The deck is the lid, hanger and grease manifold of a wall-hung pump, in oil mist; 8,000 a year. From the middle of its top face (x right, y towards the wall at 66.5 mm), it meets two M6 wall bolts 189 mm apart with 12 mm heads, a 198 x 117 mm tank rim below with M5 screws at (±92, ±52), a 124 x 97 mm housing at (-19.5, 0), an M30 x 2 filler cap at (73, -22), an M8 probe at (-28.5, -35), and at (-25, 7) a motor (22 mm pilot, four M4 screws on a 58 mm square) above a pump column with a 39.94 mm spigot and four M4 screws on a 32 mm circle. M4 screws also hold the housing at (-19.5, -53), (-76, 53) and (37, 53), the earth wire's ring tag at (30, 14) and a cable tie mount at (-47, -35). It carries 5.6 kg, 8 W of average motor heat, and grease at 4.0 MPa from an M10 x 1 fitting below (49, 16.5) to an R1/8 gauge upright at (73, 16.5) and an R1/8 outlet elbow screwed in from the right at y = 16.5, both set in G1/8 ports with thread sealant.

Weight, heat and pressure meet in one piece, so I die-cast it in aluminium A380 and machine the registers, ports, holes and threads.

The gallery is a cored hole that tapers to 6 mm at its inner end, so most of it keeps its dense cast skin. The thinnest port wall is 2.5 mm, under the outlet's thread: 4 x 10 / (2 x 2.5) = 8 MPa from the grease. The taper threads of gauge and elbow strain the port mouths harder: each turn past hand-tight spreads them by up to 0.907 / 16 = 0.057 mm, 0.6% of 9.73 mm, and A380 yields near 0.2%. The fittings and threads take up part of that, so the tightening torque must still be set on trial castings, well below what cracks them.

The top is 3.4 mm thick inside an 11 mm skirt. Each ear is about 4 mm thick with two ribs. Its keyhole narrows to 12.5 mm by draft and still passes the bolt head.

The motor stands 6 mm up on four bosses and a ring seat of about 680 mm², which takes its heat. A 40 mm register below centres the column with 0.06 mm of play. A rib under the top keeps the tank's gasket on the rim, and a raised plinth carries the housing.

CAD program (CadQuery, mm):

```python
"""Deck."""

import cadquery as cq
from math import cos, radians, sin, sqrt, tan


def polar(radius, angle):
    return radius * cos(radians(angle)), radius * sin(radians(angle))


def corners(x, y):
    return [(-x, -y), (-x, y), (x, y), (x, -y)]


M4 = (4, 0.7)
M10_FINE = (10, 1)
SCREW_HOLE = 4.5  # for M4
G1_8 = (9.73, 0.907)  # ISO 228 pipe thread
NECK_THREAD = (30, 2)
TANK_W = 198
TANK_D = 117
TANK_H = 170
TANK_WALL = 2.5
NOTCH, NOTCH_OUT_R, NOTCH_IN_R = 13, 5, 6
TANK_SCREWS = corners(92, 52)
RIB_INSET = 3.7
RIB_W = 2
RIB_H = 3.6
DECK_Z, DECK_W, DECK_D, DECK_R, DECK_T, SKIRT_H, SKIRT_T, DECK_DRAFT = 175, 204, 123, 10, 3.4, 11, 1.8, 2
WALL_Y, EAR_T, EAR_X, EAR_TOP, EAR_W = 66.5, 4, 112.5, 34.5, 31
HOOK_X, HOOK_D, HOOK_Z, SLOT_W, SLOT_Z, SLOT_L = 101, 13, 10.5, 7.5, 23, 13  # for M6 wall bolts
TANK_HOLE, HEAD_SEAT_D, HEAD_SEAT_DEPTH = 5.8, 11, 2
PLINTH_H = 11
NECK_AT, NECK_D, NECK_SEAT = (73, -22), 49, 5.5
SPOUT_D, NECK_H, NECK_BORE = 36, 16, NECK_THREAD[0] - NECK_THREAD[1]
GALLERY_Y, GALLERY_Z, GALLERY_W, OUTLET_X = 16.5, 4, 16, 103.5
INLET_X, INLET_Z = 49, -10.4
GAUGE_X, GAUGE_SEAT = 73, 18
EARTH_AT, MOUNT_AT, BOSS_H, WEEP_D = (30, 14), (-47, -35), 13, 3
STOCK = 0.6
HOUSING_X = -19.5
HOUSING_W = 124
HOUSING_D = 97
HOUSING_R = 10
HOUSING_WALL = 3
LUGS = [(0, -53), (-56.5, 53), (56.5, 53)]
LUG_D = 10
AXIS_X, AXIS_Y, FOOT_Z = -25, 7, 60
COLUMN_H = 111
SPIGOT_D = 40
COLUMN_SCREWS = [polar(16, a) for a in (45, 135, 225, 315)]
POINT, JIG_POINT = 1 / tan(radians(70)), 1 / tan(radians(59))  # heights of 140 and 118 degree drill points for each mm of radius
MOTOR_LIFT = 6
MOTOR_SCREWS = corners(29, 29)
PILOT_D = 22
LEVEL_AT = (-28.5, -35)
INLET_PORT = cq.Location(cq.Vector(INLET_X, GALLERY_Y, INLET_Z), cq.Vector(1, 0, 0), 180)
GAUGE_PORT = cq.Location(cq.Vector(GAUGE_X, GALLERY_Y, GAUGE_SEAT))
OUTLET_PORT = cq.Location(cq.Vector(OUTLET_X, GALLERY_Y, GALLERY_Z), cq.Vector(0, 1, 0), 90)
INLET_L = 10.5
PIPE_L = 10
DECK_TAP_L = 9.4


def turned(*profile):
    """A solid of revolution about z, from (radius, z) points."""
    return cq.Workplane("XZ").polyline(profile).close().revolve(360, (0, 0, 0), (0, 1, 0))


def placed(part, *places):
    """Copies of a part at points or locations."""
    return cq.Workplane("XY").pushPoints(places).eachpoint(lambda loc: part.val().moved(loc))


def core_of(thread, length):
    """Diameter and depth of the hole that is drilled for a thread."""
    return round(thread[0] - thread[1] + 0.01, 1), length + 2 * thread[1]


def tapped(thread, length, point=POINT):
    d, depth = core_of(thread, length)
    return turned((0, 0), (thread[0] / 2, 0), (thread[0] / 2, -length), (d / 2, -length), (d / 2, -depth), (0, -depth - point * d / 2))


def cone(d, height, draft):
    """A drafted boss or core pin of diameter d at z = 0; a negative height points down."""
    return turned((0, 0), (d / 2, 0), (d / 2 - abs(height) * tan(radians(draft)), height), (0, height))


def tank_outline(inset):
    x, y = TANK_W / 2 - inset, TANK_D / 2 - inset
    u, v = x - NOTCH, y - NOTCH
    points = [(x, -v), (x, v), (u, v), (u, y), (-u, y), (-u, v), (-x, v), (-x, -v), (-u, -v), (-u, -y), (u, -y), (u, -v), (x, -v)]
    return (
        cq.Sketch()
        .polygon(points)
        .vertices(cq.selectors.BoxSelector((1 - x, 1 - y, -1), (x - 1, y - 1, 1)))
        .fillet(NOTCH_IN_R + min(inset, TANK_WALL))
        .reset()
        .vertices("<X or >X or <Y or >Y")
        .fillet(NOTCH_OUT_R - min(inset, TANK_WALL))
        .reset()
    )


def housing_outline(inset):
    return cq.Sketch().rect(HOUSING_W - 2 * inset, HOUSING_D - 2 * inset).vertices().fillet(HOUSING_R - inset).reset()


def hanging(outline, depth, draft):
    """A symmetrical outline at z = 0, drafted downward."""
    return cq.Workplane("XY").placeSketch(outline).extrude(depth, taper=draft).rotate((0, 0, 0), (1, 0, 0), 180)


def lug(x, y, height, draft):
    """A round-nosed lug on the front or rear wall, standing on z = 0."""
    return cq.Workplane("XY", origin=(x, y - 5 * y / abs(y), 0)).slot2D(10 + LUG_D, LUG_D, 90).extrude(height, taper=draft)


def hook_outline(depth, draft):
    """The keyhole and slot of the left ear, at a depth from the wall."""
    inset = depth * tan(radians(draft))
    r, key_r = SLOT_W / 2 - inset, HOOK_D / 2 - inset
    neck_z = HOOK_Z + sqrt(key_r**2 - r**2)
    return (
        cq.Workplane("XZ", origin=(-HOOK_X, WALL_Y - depth, 0))
        .moveTo(-r, neck_z)
        .lineTo(-r, SLOT_Z)
        .threePointArc((-r * sqrt(0.5), SLOT_Z + r * sqrt(0.5)), (0, SLOT_Z + r))
        .lineTo(SLOT_L, SLOT_Z + r)
        .threePointArc((SLOT_L + r, SLOT_Z), (SLOT_L, SLOT_Z - r))
        .lineTo(r, SLOT_Z - r)
        .lineTo(r, neck_z)
        .threePointArc((0, HOOK_Z - key_r), (-r, neck_z))
        .close()
        .val()
    )


def hook_slots():
    """The keyhole and slot of both ears, as the cores that form them."""
    core = cq.Workplane(obj=cq.Solid.makeLoft([hook_outline(0, 3), hook_outline(EAR_T + 0.5, 3)], True))
    return placed(core, (0, 0), (2 * HOOK_X - SLOT_L, 0))


def gallery_core():
    return placed(cone(8, INLET_X - OUTLET_X - 2, 1), OUTLET_PORT)


def make_ear():
    ear = (
        cq.Workplane("XZ", origin=(0, WALL_Y, 0))
        .polyline([(EAR_X, -SKIRT_H), (EAR_X - 1.2, EAR_TOP), (EAR_X - EAR_W, EAR_TOP), (EAR_X - EAR_W - 24, 1 - DECK_T), (EAR_X - EAR_W - 23, -SKIRT_H)])
        .close()
        .extrude(EAR_T + 1)
    )
    middle = WALL_Y - (EAR_T + 1) / 2
    ear = ear.edges(cq.selectors.NearestToPointSelector((EAR_X - 1.2, middle, EAR_TOP))).fillet(3)
    ear = ear.edges(cq.selectors.NearestToPointSelector((EAR_X - EAR_W, middle, EAR_TOP))).fillet(10)
    front = [(WALL_Y - EAR_T - 0.4 + z * tan(radians(1)), z) for z in (-20, 40)]
    ear = ear.intersect(cq.Workplane("YZ").polyline([*front, (WALL_Y + 5, 40), (WALL_Y + 5, -20)]).close().extrude(2 * EAR_X))
    for rib_x in (HOOK_X - 3, HOOK_X - 16):
        ear = ear.union(
            cq.Workplane("XY", origin=(rib_x, WALL_Y - 6, -1))
            .rect(2.4, 8)
            .workplane(offset=4)
            .moveTo(0, 2.25)
            .rect(1.6, 2.5)
            .loft(ruled=True)
        )
    return ear


def make_plinth():
    foot = PLINTH_H * tan(radians(DECK_DRAFT))
    plinth = cq.Workplane("XY").placeSketch(housing_outline(-foot)).extrude(PLINTH_H, taper=DECK_DRAFT)
    for at in LUGS:
        plinth = plinth.union(lug(*at, PLINTH_H, 1.5))
    return plinth.cut(hanging(housing_outline(HOUSING_WALL - 0.5), PLINTH_H, 3).translate((0, 0, PLINTH_H)))


def deck_casting():
    x, y, under = DECK_W / 2, DECK_D / 2, -DECK_T
    plan = (
        cq.Sketch()
        .polygon([(-x, -y), (x, -y), (x, y), (EAR_X - 2, y), (EAR_X - 2, y + 10), (2 - EAR_X, y + 10), (2 - EAR_X, y), (-x, y), (-x, -y)])
        .vertices("<Y")
        .fillet(DECK_R)
        .reset()
        .vertices(cq.selectors.BoxSelector((-x - 1, y - 1, -1), (x + 1, y + 1, 1)))
        .fillet(6)
        .reset()
    )
    deck = cq.Workplane("XY", origin=(0, 0, -SKIRT_H)).placeSketch(plan).extrude(SKIRT_H, taper=DECK_DRAFT)
    deck = deck.faces(">Z").edges().filter(lambda e: e.Center().y < y + 1).fillet(2)
    deck = deck.cut(cq.Workplane("XY", origin=(0, WALL_Y + 10, 0)).box(3 * EAR_X, 20, 60))

    ear = make_ear()
    deck = deck.union(ear).union(ear.mirror("YZ"))
    deck = deck.union(make_plinth().translate((HOUSING_X, 0, 0)))

    # the gallery's hump
    hump_foot, hump_h = (GALLERY_W + 1) / 2, GALLERY_Z + SKIRT_H
    shoulder = hump_foot - hump_h / tan(radians(88.1))
    deck = deck.union(
        cq.Workplane("YZ", origin=(OUTLET_X, GALLERY_Y, GALLERY_Z))
        .moveTo(-hump_foot, -hump_h)
        .lineTo(-shoulder, 0)
        .lineTo(-GALLERY_W / 2, 0)
        .threePointArc((0, GALLERY_W / 2), (GALLERY_W / 2, 0))
        .lineTo(shoulder, 0)
        .lineTo(hump_foot, -hump_h)
        .close()
        .extrude(HOUSING_X + HOUSING_W / 2 - 1.2 - OUTLET_X)
    )
    deck = deck.cut(hanging(housing_outline(-0.3 - 2 * tan(radians(3))), 2, 3).translate((HOUSING_X, 0, PLINTH_H + 2)))
    deck = deck.union(placed(cone(GALLERY_W - 0.2, GAUGE_SEAT - GALLERY_Z - 2, 1.5), (GAUGE_X, GALLERY_Y, GALLERY_Z + 2)))

    front, back = SKIRT_T - y, WALL_Y - 3
    room = cq.Sketch().rect(2 * (x - SKIRT_T), back - front).vertices().fillet(DECK_R - SKIRT_T).reset()
    deck = deck.cut(cq.Workplane("XY", origin=(0, (front + back) / 2, -SKIRT_H)).placeSketch(room).extrude(SKIRT_H - DECK_T, taper=3))

    # keeps the gasket on the tank's rim
    rib = hanging(tank_outline(RIB_INSET), RIB_H, 2).cut(
        cq.Workplane("XY", origin=(0, 0, -RIB_H)).placeSketch(tank_outline(RIB_INSET + RIB_W)).extrude(RIB_H, taper=2)
    )
    deck = deck.union(rib.translate((0, 0, under)))

    r, spout, bore = NECK_D / 2, SPOUT_D / 2, (NECK_BORE - STOCK) / 2
    neck = turned((0, -1), (r + 0.2, -1), (r, NECK_SEAT), (spout + 0.2, NECK_SEAT), (spout - 0.2, NECK_H), (0, NECK_H))
    neck_core = turned((0, under), (spout + 1.6, under), (spout + 1.3, NECK_SEAT - 3), (bore, NECK_SEAT - 3), (bore - 0.4, NECK_H), (0, NECK_H))
    deck = deck.union(placed(neck, NECK_AT)).cut(placed(neck_core, NECK_AT))

    # pads that bear on the tank's threaded inserts, which take the M5 screws
    deck = deck.union(placed(cone(HEAD_SEAT_D + 0.6, TANK_H - DECK_Z + 1, 3), *[(x, y, -1) for x, y in TANK_SCREWS]))
    deck = deck.cut(placed(cone(HEAD_SEAT_D, -HEAD_SEAT_DEPTH, 5), *TANK_SCREWS))

    motor_at = [(AXIS_X + x, AXIS_Y + y) for x, y in MOTOR_SCREWS]
    deck = deck.union(placed(cone(9, MOTOR_LIFT, 1.5), *motor_at)).union(placed(cone(9, -8, 1.5), *motor_at))
    # a seat that carries the motor's heat into the deck
    deck = deck.union(placed(turned((28, 0), (32, 0), (31.8, MOTOR_LIFT), (28.2, MOTOR_LIFT)), (AXIS_X, AXIS_Y)))
    deck = deck.union(placed(cone(9, BOSS_H, 1.5), EARTH_AT, MOUNT_AT))

    # register for the column
    register = turned((0, 0), (23.5, 0), (23.3, -3), (19.6, -3), (19.4, -1.2), (0, -1.2))
    deck = deck.union(placed(register, (AXIS_X, AXIS_Y, under)))
    deck = deck.cut(placed(cone(PILOT_D - STOCK, DECK_T + 1.2, 3), (AXIS_X, AXIS_Y, under - 1.2)))

    deck = deck.union(placed(cone(GALLERY_W, INLET_Z - STOCK - under, 2), (INLET_X, GALLERY_Y, under)))
    deck = deck.cut(placed(cone(8, -9, 3), INLET_PORT * cq.Location(cq.Vector(0, 0, STOCK)), GAUGE_PORT))
    deck = deck.cut(placed(cone(3, -DECK_TAP_L, 1.5), *[(HOUSING_X + x, y, PLINTH_H) for x, y in LUGS]))
    return deck.cut(hook_slots()).cut(gallery_core())


REGISTER_Z = FOOT_Z + COLUMN_H - DECK_Z
DECK_TAPS = [(HOUSING_X + x, y, PLINTH_H) for x, y in LUGS] + [(AXIS_X + x, AXIS_Y + y, MOTOR_LIFT) for x, y in MOTOR_SCREWS] + [(*EARTH_AT, BOSS_H), (*MOUNT_AT, BOSS_H)]


def make_deck():
    deck = deck_casting()
    register = cq.Workplane("XY", origin=(AXIS_X, AXIS_Y, REGISTER_Z))
    deck = deck.cut(register.circle(SPIGOT_D / 2).extrude(-5))
    register = cq.Workplane("XY", origin=(AXIS_X, AXIS_Y, REGISTER_Z))
    deck = deck.cut(register.circle(PILOT_D / 2).extrude(5, both=True))
    register = cq.Workplane("XY", origin=(AXIS_X, AXIS_Y, REGISTER_Z))
    deck = deck.cut(register.pushPoints(COLUMN_SCREWS).circle(SCREW_HOLE / 2).extrude(5, both=True))
    deck = deck.cut(cq.Workplane("XY", origin=(0, 0, -2)).pushPoints(TANK_SCREWS).circle(TANK_HOLE / 2).extrude(5, both=True))
    deck = deck.cut(cq.Workplane("XY", origin=(*LEVEL_AT, 0)).circle(8.5 / 2).extrude(5, both=True))
    deck = deck.cut(cq.Workplane("XY", origin=(*NECK_AT, 0)).circle(NECK_THREAD[0] / 2).extrude(NECK_H))
    # drains the plinth toward the wall
    deck = deck.cut(cq.Workplane("XZ", origin=(HOUSING_X, HOUSING_D / 2 + 1, WEEP_D / 2 + 0.1)).circle(WEEP_D / 2).extrude(2 * HOUSING_WALL))
    deck = deck.cut(placed(tapped(M4, DECK_TAP_L, JIG_POINT), *DECK_TAPS))
    deck = deck.cut(cq.Workplane("XY", origin=(INLET_X, GALLERY_Y, INLET_Z)).circle(GALLERY_W / 2 + 1).extrude(-1))
    deck = deck.cut(placed(tapped(M10_FINE, INLET_L), INLET_PORT))
    # G1/8 ports
    return deck.cut(placed(tapped(G1_8, PIPE_L, JIG_POINT), GAUGE_PORT, OUTLET_PORT))


result = make_deck()
```
